A camera head tilts through a strain wave gear inside a fixed barrel, and one part must hold the gear's toothed ring and the output bearing in line. Depths are from the barrel's end face. The barrel is 90 mm outside with a 74 mm bore, and has twelve M3 threads on an 81 mm circle.

The toothed ring is 70 mm outside and 7.5 mm thick, with its outward face at 31.3 mm depth and twelve screw holes on a 62 mm circle. A motor bracket, coming from behind, needs the inner 2.5 mm of its rim. The gear's cup, 50.4 mm across, turns between ring and bearing.

The crossed roller bearing, 40 × 65 × 10 mm, has a split outer ring. It runs from 6 mm depth to 4 mm outside the end face, where a separate ring, starting 3.2 mm outside, clamps it with screws into the barrel. Peak torque is 92 N m. There is grease inside. 150 a year.

Gear and bearing must share one axis, so both seats belong in one turned piece that itself centres in the barrel. I turn it from 6061 bar in two chuckings. Its 73.96 mm body slips into the 74 mm bore, and a 3 mm flange lies on the barrel's end.

The bearing's pocket is 65.02 mm and 9 mm deep. One millimetre of bearing stands out, so the clamping ring presses on the split outer ring and never on the case. That same force, passing through the bearing's shoulder, holds the flange to the barrel. Twelve clearance holes let the screws through.

At the other end a 4.5 mm deep recess centres the toothed ring and leaves the rest of its rim to the motor bracket. Only 2 mm of wall surrounds it, but the barrel backs it up. Twelve M3 screws, in threads 7 mm deep, hold the torque by friction: 92 / (12 × 0.031) = 247 N each. At a friction of 0.15 that needs 247 / 0.15 = 1650 N of clamping force per screw, and an M3 of class 12.9 gives over 3000 N. Between the seats, a 54.4 mm bore gives the cup 2 mm all round.

The model, in build123d:

```python
"""Gear case. It holds the circular spline (the toothed ring) and the crossed roller bearing in line.

Z runs outward along the barrel's axis from the barrel's middle; the barrel's end face lies at z = 56.
"""

from build123d import *

FINE_PITCH = {10: 1, 24: 1.5}
PITCH = {3: 0.5, 4: 0.7, 5: 0.8, 6: 1, 12: 1.75, **FINE_PITCH}  # ISO coarse, and the fine ones
CLEAR = {3: 3.4, 4: 4.5, 5: 5.5, 6: 6.6}
FIT = 0.04
LEAD_IN = 0.5
BARREL_D, BARREL_END, BARREL_BORE, BARREL_PCD = 90, 56, 74, 81
RING_Z = (59, 65)
ROLLER = (40, 65, 10)
ROLLER_Z = (50, 60)
SPLINE = (70, 7.5)
SPLINE_PCD = 62
SPLINE_Z = 24.7
CUP_D = 50.4
BELOW = (Align.CENTER, Align.CENTER, Align.MAX)
FLIP = Rot(180, 0, 0)


def circle_of(pcd, count, z=0, start=0):
    return [Rot(0, 0, start + 360 * k / count) * Pos(pcd / 2, 0, z) for k in range(count)]


def each(outer, inner):
    return [a * b for a in outer for b in inner]


def outline(points, plane=Plane.XY):
    """A closed sketch through (x, y) or (x, y, corner radius)."""
    with BuildSketch(plane) as shape:
        Polygon(*[p[:2] for p in points], align=None)
        for x, y, radius in [p for p in points if len(p) > 2]:
            fillet(shape.vertices().sort_by_distance((x, y, 0))[0], radius)
    return shape.sketch


def half_section(*steps):
    """The section of a turned piece through (diameter, z) or (diameter, z, chamfer)."""
    corners, points = [Vector(s[0] / 2, s[1]) for s in steps], []
    for k, step in enumerate(steps):
        here, beside = corners[k], (corners[k - 1], corners[(k + 1) % len(steps)])
        points += [here + (other - here).normalized() * step[2] for other in beside] if len(step) > 2 else [here]
    return outline([(p.X, p.Y) for p in points], Plane.XZ)


def drilled(diameter, depth):
    Cylinder(diameter / 2, depth, align=BELOW, mode=Mode.SUBTRACT)


def tapped(size, depth):
    """A blind thread, drilled two pitches deeper."""
    drilled(size, depth)
    drilled(size - PITCH[size], depth + 2 * PITCH[size])


pilot, mouth_z, seat = BARREL_BORE - FIT, SPLINE_Z - 4.5, ROLLER_Z[0]
with BuildPart() as case:
    revolve(half_section((pilot, mouth_z, LEAD_IN), (pilot, BARREL_END), (BARREL_D, BARREL_END), (BARREL_D, RING_Z[0]), (ROLLER[1] + 0.02, RING_Z[0], LEAD_IN), (ROLLER[1] + 0.02, seat),
                         (CUP_D + 4, seat), (CUP_D + 4, SPLINE_Z), (SPLINE[0] + 0.02, SPLINE_Z), (SPLINE[0] + 0.02, mouth_z, 0.3)), Axis.Z)
    with Locations(*each(circle_of(SPLINE_PCD, 12, SPLINE_Z, 15), [FLIP])):
        tapped(3, 7)
    with Locations(*circle_of(BARREL_PCD, 12, RING_Z[0], 15)):
        drilled(CLEAR[3], RING_Z[0] - BARREL_END)

result = case.part
```
